- Holds a slab of mineral sound lining against the side wall of a hot-air duct, and lets sound into it.
- Datum: x from the duct's rear seam, depth from the wall's outer face, z from the top of a steel shelf.
- Slab: depth 2 to 52, x 35 to 975, 524 high, standing at shelf level.
- Shelf: M8 bolts at x 290, 490 and 920, depth 95. A silencer's foot slides on top at the first two, under collared sleeves that these bolts tighten.
- Two sound splitters, 520 high, end at depth 54.5. Their end flanges, x 675 to 701 and 810 to 836, must be fixed to this part over their whole height.
- Air at about 75 °C; the silencer's end, at 350 °C, is 95 mm away.
- Room: 560 above the shelf.
- 150 a year.

Moving air would fray a bare slab, so a sheet has to cover it, yet sound must pass. I use 1.5 mm galvanised steel, which stands the heat, spot welds well and needs no paint.

The sheet stands at depth 53, 1 mm clear of the slab. Beside the silencer it has 42 holes of 75 × 45 mm, which open 59% of that field. The field ends at x 640. Beyond it the sheet is plain, so both splitter flanges find solid metal for their spot welds from bottom to top.

The holes leave 0.14 m² of the slab open to the air, and there the sheet alone doesn't keep it from fraying. So I ask the slab's designer for a facing of 0.2 mm woven glass cloth over its face and open edges. It is bonded with spots of water glass, which stand the silencer's heat and leave the weave between them open to sound. The cloth takes 0.2 mm of the 1 mm gap and leaves 0.8 mm.

A 60 mm foot turns inward along the shelf and takes the three bolts. At two of them the silencer's bolts clamp it through their sleeves, so it needs only one bolt of its own. Lips of 14 mm along the top and the rear edge stiffen the sheet. The height of 524 leaves 1 mm over the splitters under the top lip.

CAD program (FreeCAD, mm):

```python
"""Far plenum liner. The duct's rear seam lies at x = 3310, and the finished piece's depth runs toward -y."""

import math

import FreeCAD as App
import Part
from FreeCAD import Vector

WIDTH = 1500
HALF = WIDTH / 2
CLEAR = {4: 4.5, 5: 5.5, 6: 6.6, 8: 9, 10: 11, 12: 13.5, 16: 18}  # clearance hole for each thread
SHEET, THIN, RELIEF = 2, 1.5, 5
LINING_T = 50
SEAM = 1  # the slab's facing of glass cloth takes 0.2 of it
SILENCER_X = 3700
SHELF_X = (3550, 4260)
SILENCER_BOLT_X, SILENCER_BOLT_Y = 100, 655
LINER_X, LINER_Y, LINER_H, LINER_FOOT, LINER_LIP, LINER_BOLT_X = (3360, SHELF_X[1]), SHEET + LINING_T + SEAM, 524, 60, 14, 4230
LINER_HOLE, LINER_PITCH, LINER_COUNT, LINER_FIELD_X = (75, 45), (95, 65), (6, 7), 3675


def both(half, middle=0):
    return (middle - half, middle + half)


def grid(us, vs):
    return [(u, v) for u in us for v in vs]


def row(count, pitch, middle=0):
    return [middle + (k - (count - 1) / 2) * pitch for k in range(count)]


def outline(points):
    """A polygon; a fourth number rounds that square corner."""
    corners = [Vector(*p[:3]) for p in points]
    edges, ends = [], []
    for k, p in enumerate(points):
        corner = corners[k]
        start = end = corner
        if len(p) == 4:
            radius = p[3]
            back = (corners[k - 1] - corner).normalize()
            ahead = (corners[(k + 1) % len(corners)] - corner).normalize()
            start, end = corner + back * radius, corner + ahead * radius
            middle = corner + (back + ahead) * (radius * (1 - math.sqrt(0.5)))
            edges.append(Part.Arc(start, middle, end).toShape())
        ends.append((start, end))
    for k in range(len(ends)):
        edges.append(Part.LineSegment(ends[k - 1][1], ends[k][0]).toShape())
    return Part.Face(Part.Wire(Part.sortEdges(edges)[0]))


SHELF_BOLTS = grid((*both(SILENCER_BOLT_X, SILENCER_X), LINER_BOLT_X), [SILENCER_BOLT_Y])


def make_near_plenum_liner():
    """It keeps the wall's wool in place beside the silencer, and holds the ends of both splitters over their whole height."""
    rear, front = LINER_X
    inner, outer = THIN, 2 * THIN  # bend radii
    y, back = LINER_Y, LINER_Y + THIN

    # wall with its foot and top lip
    x = rear + RELIEF
    upright = outline([
        (x, y + LINER_FOOT, 0),
        (x, y, 0, outer),
        (x, y, LINER_H, outer),
        (x, y + LINER_LIP, LINER_H),
        (x, y + LINER_LIP, LINER_H - THIN),
        (x, back, LINER_H - THIN, inner),
        (x, back, THIN, inner),
        (x, y + LINER_FOOT, THIN),
    ]).extrude(Vector(front - x, 0, 0))

    # wall with its rear lip
    z = RELIEF
    end = outline([
        (front, y, z),
        (rear, y, z, outer),
        (rear, y + LINER_LIP, z),
        (rear + THIN, y + LINER_LIP, z),
        (rear + THIN, back, z, inner),
        (front, back, z),
    ]).extrude(Vector(0, 0, LINER_H - 2 * RELIEF))

    liner = upright.fuse(end).removeSplitter()

    # punched field and shelf bolts
    width, height = LINER_HOLE
    centres = grid(*map(row, LINER_COUNT, LINER_PITCH, (LINER_FIELD_X, LINER_H / 2)))
    holes = [Part.makeBox(width, THIN + 2, height, Vector(u - width / 2, y - 1, v - height / 2)) for u, v in centres]
    holes += [Part.makeCylinder(CLEAR[8] / 2, THIN + 2, Vector(u, HALF - v, -1)) for u, v in SHELF_BOLTS]
    return liner.cut(holes)


piece = make_near_plenum_liner()

result = piece.mirror(Vector(0, 0, 0), Vector(0, 1, 0))
Part.show(result)
```
